Nine sunk screw heads hold a robot's wrist to its reducer, and their holes must be closed against dirt and oil drips. The holes are 16 mm across on a 78 mm circle, in a round machined face of 100 mm that lies slightly below the painted casting round it; three M4 threads on an 88 mm circle, evenly spaced, are there for fixing. Nothing loads the closure, but it comes off whenever the wrist is removed, and 200 are needed a year.

The screw holes reach out to a radius of 39 + 8 = 47 mm, and the face ends at 50 mm. A disc of 98 mm covers the holes by 2 mm and drops into the recess with 1 mm to spare all round.

Since nothing presses on it, thin sheet will do. I take 1.5 mm DC01, which stays flat between three screws and can be taken off and refitted without bending. A moulded cap would need a tool for 200 pieces a year; a disc with three 4.5 mm holes is one short laser cut. It is tumbled to break its edges and painted black.

CAD program (CadQuery, mm):

```python
"""Wrist cover."""

import math
import cadquery as cq

CLEARANCE = {3: 3.4, 4: 4.5, 5: 5.5, 6: 6.6, 8: 9, 10: 11, 12: 13.5, 16: 17.5, 20: 22}


def polar(r, angle, centre=(0, 0)):
    return centre[0] + r * math.cos(math.radians(angle)), centre[1] + r * math.sin(math.radians(angle))


def ring(d, count, start=0.0):
    return [polar(d / 2, start + 360 * k / count) for k in range(count)]


EAR_COVER, EAR_COVER_T = 98, 1.5

result = (
    cq.Workplane("XY")
    .circle(EAR_COVER / 2)
    .pushPoints(ring(88, 3, 45))
    .circle(CLEARANCE[4] / 2)
    .extrude(EAR_COVER_T)
)
```
